- What it does: carries a propeller and a motor's rotor in two ball bearings at 35,000 rpm.
- Datum: the motor's mounting face, height 0.
- Bearings: bore 4 mm, inner ring 5.2 mm outside, at -3 to 1 and 4.6 to 8.6. No assembly force may pass through their balls.
- Below the lower bearing: a 0.2 mm shim and a DIN 6799 clip, size 3.2, 0.6 mm thick, with 0.05 mm of float.
- Rotor bell: 5.00 mm bore from 9.8 to 15.5, pushed on from above.
- Propeller hub: 5 mm bore, from 15.5 to 22.
- Nut: M5 x 0.8, starting at 22.8, threaded 6.2 mm deep; it clamps with 600 N.
- Worst knock: 50 N sideways at height 31.7. Lift: 3.3 N.
- 800 a year, used indoors. Low mass matters.

The knock decides the material. About the upper bearing's centre it gives 50 x 25.1 = 1,255 N mm. The journal, 3.99 mm with a 2.2 mm bore, has a section modulus of 5.66 mm³, so it sees 222 MPa. Quenched and tempered 42CrMo4 bears that with a wide margin, even bored through to save mass. The upper part is opened to 2.8 mm.

The shaft is turned from bar. Journal and bell seat are then ground in one holding, so that the rotor runs true. The journal slides through both bearings, so nothing is pressed past their balls. A 5.2 mm shoulder rests on the upper inner ring, and a groove below takes the clip.

The bell's seat is 5.03 mm, a press fit. A 6.5 mm flange under it takes the nut's clamp, so propeller and bell are held in one stack. The thread ends at 28, 1 mm short of the nut's last turn.

The part in CadQuery (millimetres):

```python
"""Shaft."""

import math
import cadquery as cq

M5 = (5, 0.8)
LEAD_IN = 0.3
DRILL_POINT = math.tan(math.radians(20))  # a 140 degree point's depth over its radius
SEAT_T = 3
PILOT_H = SEAT_T
TUBE_TOP = 8.6
BEARING_BORE = 4
BELL_TOP = 10.6
LID_T = 0.8
PROP_SEAT = 15.5
HUB_BOTTOM = BELL_TOP - LID_T
SHAFT_D = M5[0]
PRESS = 0.03
SHAFT_TOP = 28
SHAFT_FLANGE, SHAFT_HOLLOW = (6.5, 0.7), (2.8, 17.5)  # diameter and length of each
JOURNAL_BORE = 2.2  # through into the hollow
JOURNAL_PLAY = 0.01  # 4 f5: the journal slides through both bearings, so no force passes their balls, and with its clip off the rotor lifts out
JOURNAL_D, SHAFT_SHOULDER_D, SHAFT_END = BEARING_BORE - JOURNAL_PLAY, 5.2, -4.9
SHIM_T = 0.2
END_FLOAT = 0.05
CLIP_GROOVE_D = 3.2
CLIP_H = 0.6
CLIP_PLAY = 0.05
CLIP_Z = -PILOT_H - END_FLOAT - SHIM_T - CLIP_H


def half_section(points):
    """The half section (radius, z) of a round piece."""
    return cq.Workplane("XZ").polyline(points).close()


j, r, seat, flange, c = JOURNAL_D / 2, SHAFT_D / 2, (SHAFT_D + PRESS) / 2, SHAFT_FLANGE[0] / 2, LEAD_IN
groove, under, seat_top = CLIP_Z + CLIP_H + CLIP_PLAY, HUB_BOTTOM - SHAFT_FLANGE[1], PROP_SEAT
hollow, floor = SHAFT_HOLLOW[0] / 2, SHAFT_TOP - SHAFT_HOLLOW[1]
bore = JOURNAL_BORE / 2
shaft = half_section([
    (bore, SHAFT_END), (j - c, SHAFT_END), (j, SHAFT_END + c), (j, CLIP_Z), (CLIP_GROOVE_D / 2, CLIP_Z), (CLIP_GROOVE_D / 2, groove), (j, groove),
    (j, TUBE_TOP), (SHAFT_SHOULDER_D / 2, TUBE_TOP), (SHAFT_SHOULDER_D / 2, under), (flange, under), (flange, HUB_BOTTOM), (seat, HUB_BOTTOM), (seat, seat_top - c), (r, seat_top),
    (r, SHAFT_TOP - 2 * c), (r - 2 * c, SHAFT_TOP), (hollow, SHAFT_TOP), (hollow, floor), (bore, floor - (hollow - bore) * DRILL_POINT),
]).revolve(360, (0, 0, 0), (0, 1, 0))

result = shaft
```
